We need a cover for the top bearing of a lifting screw, 20 a year. It stands on a flat aluminium beam 84 mm deep and 25 mm thick, which runs well past it to left and right. The screw's axis is in the middle of the beam's depth.

Measured from the beam's top face, the cover has to clear a fixed retainer 68 mm across, with screw heads up to 8 mm high. In the centre a 28 mm locknut and the screw's end turn at 600 rpm and reach 11.2 mm up. The beam's underside is free outside a 72 mm circle round the axis.

The lift works in a cleanroom and is wiped with alcohol. Grease must stay inside, and nobody should see a fastener from above. The cover carries no load.

The cover must close all round on a beam only 84 mm deep, so I bore the cavity to 78 mm. That leaves a 3 mm land at front and back and 5 mm round the retainer. The cavity is 30 mm high, well clear of the turning screw end.

At 20 a year it is turned from 6061 bar and anodised black, which stands wiping. The wall is 9 mm thick because it takes the fixings: two M4 threads, 11.5 mm deep, in its foot. They are 87 mm apart along the beam's length, where there is metal below, and leave 2.5 mm of wall on each side. The screws come up through the beam, so the top stays closed.

The body is 96 mm across and 39 mm high, with a 110 mm rim 4 mm thick at the foot. A 2 mm chamfer breaks the top edge.

The part in CadQuery (millimetres):

```python
"""Top cap."""

import math
import cadquery as cq

HEAD_T = 25
CAP_D, CAP_H, CAP_RIM_D, CAP_RIM_T = 96, 39, 110, 4
CAP_WALL = 9
PITCH = {3: 0.5, 4: 0.7, 5: 0.8, 6: 1, 8: 1.25, 10: 1.5}
CORE = {3: 2.5, 4: 3.3, 5: 4.2, 6: 5, 8: 6.8, 10: 8.5}
SCREW_D, SCREW_LENGTH = 4, 35


def tap(d, length, grip):
    """A blind tapped hole up from z = 0: 1.5 pitches past the tip and drilled 3 more."""
    depth = math.ceil(2 * (length + 1.5 * PITCH[d])) / 2 - grip
    drilled = depth + 3 * PITCH[d]
    return (
        cq.Workplane("XZ")
        .polyline([
            (0, 0),
            (d / 2, 0),
            (d / 2, depth),
            (CORE[d] / 2, depth),
            (CORE[d] / 2, drilled),
            (0, drilled + 0.3 * CORE[d]),
        ])
        .close()
        .revolve(360, (0, 0), (0, 1))
    )


part = (
    cq.Workplane("XY")
    .circle(CAP_RIM_D / 2).extrude(CAP_RIM_T)
    .union(cq.Workplane("XY").circle(CAP_D / 2).extrude(CAP_H))
    .faces(">Z").edges().chamfer(2)
    .cut(cq.Workplane("XY").circle(CAP_D / 2 - CAP_WALL).extrude(CAP_H - CAP_WALL))
)

screw_hole = tap(SCREW_D, SCREW_LENGTH, HEAD_T)
for x in ((CAP_D - CAP_WALL) / 2, -(CAP_D - CAP_WALL) / 2):
    part = part.cut(screw_hole.translate((x, 0, 0)))

result = part
```
